- Double-acting piston of a small gripper, 8 bar on either side, 726 N at most. It drives a stem that also guides it.
- Datum: underside of the rim, z = 0, in the upper end position. Stroke 4.77 mm downward.
- Cylinder: 34 mm bore, floor at z −5.2. A 15 mm collar rises from the floor to z −0.07 and is the lower stop.
- Cover: its face is at z 5.7, with a 20 mm pocket whose roof, at z 10.2, is the upper stop.
- Stem: 9.44 mm, shoulder at z 4.7. Its key is 2 mm high and 6.44 mm across, with three flats 2.77 mm from the axis at 30°, 150° and 270°. A countersunk M4 × 10 screw holds it.
- X-ring 28.24 × 2.62.
- Two 4 × 4 mm magnets, toward switches at 109° and 191°.
- It must be held against turning while the screw is tightened. 1,500 a year.

The collar takes up the space where a plain disc would run, so the piston is a hat. Its 15.5 mm hollow passes over the collar until the inner shoulder lands on top. The outer hub, 19 mm, rises into the cover's pocket.

I turn it from 7075-T6 bar, mill the keyed seat, flats and pockets, and hard anodise it. The stem does the guiding, so the rim is 33.7 mm and only the seal touches the bore. The groove leaves a 2.2 mm gland for the 2.62 mm cord. The rim, 5.3 mm thick, stops 0.4 mm short of the cover and of the floor, so air can spread behind it.

The magnets sit in open pockets at 12 mm radius, with 0.75 mm of wall to the seal groove. Two flats 17 mm apart on the hub hold the piston against the screw, whose head lies 0.2 mm below the stop face.

The model, in FreeCAD:

```python
"""Piston. The underside of its rim lies on z = 0"""

import math
import FreeCAD as App
import Part
from FreeCAD import Vector

JAW_ANGLES = (270, 30, 150)
Z_DECK = 30.7
EDGE = 0.2
M4 = (4, 0.7, 3.3)
HEAD_RATIO = 2.24  # ISO 10642 countersunk heads
SENSOR_ANGLES = (JAW_ANGLES[2] - 41, JAW_ANGLES[2] + 41)
SPIGOT_H = 3.6
LEAD_IN = 0.3
HUB_ROOM_H = 0.9
BORE_D = 34
PISTON_PLAY, PISTON_T, AIR_GAP = 0.3, 5.3, 0.4
PISTON_D = BORE_D - PISTON_PLAY
PISTON_HUB_D, PISTON_HUB_T, PISTON_HOLLOW_D, PISTON_BOSS_D, PISTON_RELIEF = 19, 5.5, 15.5, 13, 0.5
PISTON_GROOVE_D, PISTON_GROOVE_W, PISTON_LAND = 29.6, 3.2, 0.9  # AS568-122 X-ring, stretched by 5 % and squeezed by 14 %
Z_PISTON = Z_DECK - SPIGOT_H - AIR_GAP - PISTON_T
Z_HUB = Z_DECK + HUB_ROOM_H
Z_SEAT = Z_HUB - PISTON_HUB_T
GRIP_W, GRIP_H = 17, 3.5  # two flats on the hub, to set the piston by and to hold it against the screw
GRIP_ANGLES = (JAW_ANGLES[2] - 90, JAW_ANGLES[2] + 90)
MAGNET_R = 12
MAGNET_POCKET = 4.1
MAGNET_DEPTH = 4.1
KEY_D = 6.5
KEY_FLAT = 2.8
KEY_H = 2
KEY_CORNER = 1.5
KEY_DEPTH = KEY_H + EDGE
BOLT_HEAD = HEAD_RATIO * M4[0]
BOLT_CLEAR = 4.3
BOLT_DROP = 0.2


def polar(r, angle, side=0):
    """The point r out along a direction, and side to the left of it."""
    c, s = math.cos(math.radians(angle)), math.sin(math.radians(angle))
    return Vector(r * c - side * s, r * s + side * c, 0)


def around(r, angles, z=0):
    """Places on a circle, each with its x pointing outward."""
    return [App.Placement(polar(r, a) + Vector(0, 0, z), App.Rotation(Vector(0, 0, 1), a)) for a in angles]


def key_outline():
    """A disc with three flats and rounded corners."""
    r = KEY_D / 2
    reach = r - KEY_CORNER  # from the axis to the centres of the corner arcs
    half = math.degrees(math.acos((KEY_FLAT - KEY_CORNER) / reach))
    side = reach * math.sin(math.radians(half))
    edges = []
    for a in JAW_ANGLES:
        start, end = polar(KEY_FLAT, a, -side), polar(KEY_FLAT, a, side)
        before = polar(reach, a - half) + polar(KEY_CORNER, a - half / 2)
        after = polar(reach, a + half) + polar(KEY_CORNER, a + half / 2)
        edges += [
            Part.Arc(polar(r, a - half), before, start).toShape(),
            Part.LineSegment(start, end).toShape(),
            Part.Arc(end, after, polar(r, a + half)).toShape(),
            Part.Arc(polar(r, a + half), polar(r, a + 60), polar(r, a + 120 - half)).toShape(),
        ]
    return Part.Face(Part.Wire(edges))


seat, top = Z_SEAT - Z_PISTON, Z_HUB - Z_PISTON
rim, hub, hollow, boss = PISTON_D / 2, PISTON_HUB_D / 2, PISTON_HOLLOW_D / 2, PISTON_BOSS_D / 2
groove = PISTON_GROOVE_D / 2
points = [
    (0, seat), (hollow, seat), (hollow, LEAD_IN), (hollow + LEAD_IN, 0), (rim - EDGE, 0), (rim, EDGE),
    (rim, PISTON_LAND), (groove, PISTON_LAND), (groove, PISTON_LAND + PISTON_GROOVE_W), (rim, PISTON_LAND + PISTON_GROOVE_W),
    (rim, PISTON_T - EDGE), (rim - EDGE, PISTON_T),
    (hub, PISTON_T), (hub, top - PISTON_RELIEF - LEAD_IN), (hub - LEAD_IN, top - PISTON_RELIEF), (boss + PISTON_RELIEF, top - PISTON_RELIEF),
    (boss, top), (0, top),
]
profile = Part.makePolygon([Vector(x, 0, z) for x, z in points + points[:1]])
piston = Part.Face(profile).revolve(Vector(0, 0, 0), Vector(0, 0, 1), 360)

# Keyed seat for the stem, and the screw
key = key_outline().translated(Vector(0, 0, seat)).extrude(Vector(0, 0, KEY_DEPTH))
piston = piston.cut(key)
mouth = [e for e in piston.Edges if abs(e.CenterOfMass.z - seat) < 1e-3 and e.Length < KEY_D]
piston = piston.makeChamfer(LEAD_IN, mouth)
sink = BOLT_HEAD / 2 + BOLT_DROP
piston = piston.cut(Part.makeCylinder(BOLT_CLEAR / 2, top))
piston = piston.cut(Part.makeCone(sink, 0, sink, Vector(0, 0, top), Vector(0, 0, -1)))

# Flats to hold it by, and the magnet pockets
grip = Part.makeBox(PISTON_HUB_D, PISTON_HUB_D, GRIP_H, Vector(0, -PISTON_HUB_D / 2, -GRIP_H))
for place in around(GRIP_W / 2, GRIP_ANGLES, top):
    piston = piston.cut(grip.transformed(place.toMatrix()))
magnet = Part.makeCylinder(MAGNET_POCKET / 2, MAGNET_DEPTH, Vector(0, 0, -MAGNET_DEPTH))
for place in around(MAGNET_R, SENSOR_ANGLES, PISTON_T):
    piston = piston.cut(magnet.transformed(place.toMatrix()))

result = piston.removeSplitter()
Part.show(result)
```
